At a survey boat's stern, a satellite antenna with its mount, about 1 kg in all, must stand high and steady in spray and sun. Measured forward from the transom and up from the keel, its support lands on two foot plates with 16.1 mm slots at x 162, 192 mm either side of the middle, on a deck at z 322, and carries a level platform whose underside is at z 624 and whose antenna stands at x 4; two braces meet it at z 519, above the feet, and need a straight stretch there, and a mast beside it leaves no room beyond 230 mm from the middle. One for each boat makes 100 a year.

The weight is small: 1 kg some 99 mm aft of the hoop's top gives about 1 N m. A tube of 16 by 2 mm has a section modulus of 275 mm³, so that is under 4 MPa. What remains is for stiffness and for hands that grab it. 316 stands the spray and welds to feet, braces and platform.

One bent tube makes both legs and the top, with no joint at the crown. The legs lean aft by 11.5 degrees, which brings the top to x 103 and shortens the platform's overhang. They run straight to a crank at z 549, turn in by about 65 degrees, and level out at z 616, so that the tube's upper side meets the platform at 624.

All four bends have a 32 mm radius and lie in one plane, so the bender never turns the tube. The first bend starts near z 529, which leaves the braces straight tube.

The part in FreeCAD (millimetres):

```python
"""Stern hoop."""

import math
import FreeCAD as App
import Part
from FreeCAD import Vector

DECK_SLOPE = 3.4
DECK = App.Placement(Vector(260, 0, 328), App.Rotation(Vector(0, 1, 0), -DECK_SLOPE))
BRACKETS = {"stern": (162, -11.5, 549)}
BRACKET_Y, HOOP_TOP_Y = 192, 48
HOOP_D, TUBE_WALL, HOOP_R = 16, 2, 32
PLATFORM_Z = 624
HOOP_TOP = PLATFORM_Z - HOOP_D / 2
FOOT_T = 3
FOOT_PAD = 1.7


def raked(name):
    rake = math.radians(BRACKETS[name][1])
    return Vector(math.sin(rake), 0, math.cos(rake))


def foot(name):
    """The place on the shell under the port foot of that bracket."""
    x = BRACKETS[name][0]
    along = (x - DECK.Base.x) / math.cos(math.radians(DECK_SLOPE))
    return DECK * App.Placement(Vector(along, BRACKET_Y, 0), App.Rotation())


def tube_end(name):
    """Where the port tube's axis ends: its whole rim has just entered the foot."""
    seat, tube = foot(name), raked(name)
    normal = seat.Rotation.multVec(Vector(0, 0, 1))
    lean = tube.getAngle(normal)
    return seat.Base + normal * (FOOT_PAD + FOOT_T / 2) - tube * (HOOP_D / 2 * math.tan(lean))


def on_leg(name, z, y=BRACKET_Y):
    """The point of a hoop's plane at that height."""
    end = tube_end(name)
    point = end + raked(name) * ((z - end.z) / raked(name).z)
    return Vector(point.x, y, z)


def hoop_corners(name):
    port = [tube_end(name), on_leg(name, BRACKETS[name][2]), on_leg(name, HOOP_TOP, HOOP_TOP_Y)]
    return port + [Vector(p.x, -p.y, p.z) for p in reversed(port)]


def bent(corners, radius, d, wall):
    """Tube through the corners."""
    edges = []
    start = corners[0]
    for before, corner, after in zip(corners, corners[1:], corners[2:]):
        back = (before - corner).normalize()
        onward = (after - corner).normalize()
        half_turn = (corner - before).getAngle(after - corner) / 2
        reach = radius * math.tan(half_turn)
        bend_start = corner + back * reach
        bend_end = corner + onward * reach
        middle = corner + (back + onward).normalize() * (radius / math.cos(half_turn) - radius)
        edges.append(Part.LineSegment(start, bend_start).toShape())
        edges.append(Part.Arc(bend_start, middle, bend_end).toShape())
        start = bend_end
    edges.append(Part.LineSegment(start, corners[-1]).toShape())
    path = Part.Wire(edges)

    direction = corners[1] - corners[0]
    outside = Part.Wire([Part.makeCircle(d / 2, corners[0], direction)])
    inside = Part.Wire([Part.makeCircle(d / 2 - wall, corners[0], direction)])
    return path.makePipeShell([outside], True, False).cut(path.makePipeShell([inside], True, False))


name = "stern"

result = bent(hoop_corners(name), HOOP_R, HOOP_D, TUBE_WALL)
Part.show(result)
```
